- Cross member that closes each end of a spraying drone's frame. Two per aircraft, 6,000 a year; one piece must serve both ends.
- Datum: its centre; x across, y outward, z up.
- Side beams: inner faces at x = ±130. Tie plates lie at z = ±30. The battery begins at y = -28.
- Vertical M6 bolts through both plates at x = ±66 and ±92, y = 0. A 10 mm sleeve round each, put in from above, takes the clamping force.
- Cables pass along y at x = ±113, z = 0, in grommets for 26 mm holes.
- A bracket bears at y = -20, with M4 screws at x = ±22, z = ±10.
- M3 pillars screw in from below at x = ±48, y = -12.
- Load: 215 N m of bending in the x-z plane at full thrust.
- Rain and pesticide.

The plates fix a height of 60 mm and the bracket fixes one face, so a standard box section fits: 60 x 40 x 4 mm in 6061-T6, sawn to 260 mm, drilled and anodised. No tooling is needed.

At the bolt holes the section keeps about 292,000 mm⁴, so 215 N m makes 215,000 x 30 / 292,000 = 22 MPa. Strength doesn't set the wall; it also has to hold the M3 and M4 threads.

Clamping an empty box would dent it. Each bolt hole is therefore 10.2 mm in the top wall, to let the sleeve in, and 6.6 mm in the bottom wall, on which the sleeve stands.

The 26 mm cable holes go through the side walls at mid-height, where bending stress is lowest. Each end of the aircraft uses only some of the small threads, but one drilling pattern keeps the two members identical.

CAD program (OpenSCAD, mm):

```openscad
// End member.

$fn = 96;
eps = 0.01;

SIDES = [1, -1];
BEAM_X = 150;
BEAM_W = 40;
BEAM_H = 60;
BEAM_WALL = 4;
BEAM_END = 340;
BEAM_IN = BEAM_X - BEAM_W / 2;
BEAM_TOP = BEAM_H / 2;
MEMBER_Y = BEAM_END - BEAM_W / 2;
MEMBER_BOLTS_X = [66, 92];
CRUSH_D = 10;
HARNESS_X = 113;
HARNESS_D = 26;
POST_X = 48;
POSTS_Y = [308, 388, 425];
CELL_BRACKET_SCREWS = [for (s = SIDES, z = [10, -10]) [s * 22, z]];

// Opens one wall, from its outer face at the origin up along z.
module wall_hole(d) {
    translate([0, 0, -eps])
        cylinder(d = d, h = BEAM_WALL + 1 + eps);
}

module sleeved(x, y) {
    translate([x, y, BEAM_TOP])
        rotate([180, 0, 0])
            wall_hole(CRUSH_D + 0.2);
    translate([x, y, -BEAM_TOP])
        wall_hole(6.6);
}

module box_section(w, h, thickness) {
    difference() {
        square([w, h], center = true);
        square([w - 2 * thickness, h - 2 * thickness], center = true);
    }
}

// A tapped hole is drawn at the thread's major diameter.
module end_member_holes() {
    for (s = SIDES) {
        for (x = MEMBER_BOLTS_X)
            sleeved(s * x, 0);

        translate([s * HARNESS_X, 0, 0])
            rotate([90, 0, 0])
                cylinder(d = HARNESS_D, h = BEAM_W + 2, center = true);

        translate([s * POST_X, POSTS_Y[0] - MEMBER_Y, -BEAM_TOP])
            wall_hole(3);
    }

    for (p = CELL_BRACKET_SCREWS)
        translate([p[0], -BEAM_W / 2, p[1]])
            rotate([-90, 0, 0])
                wall_hole(4);
}

difference() {
    rotate([90, 0, 90])
        linear_extrude(height = 2 * BEAM_IN, center = true)
            box_section(BEAM_W, BEAM_H, BEAM_WALL);
    end_member_holes();
}
```
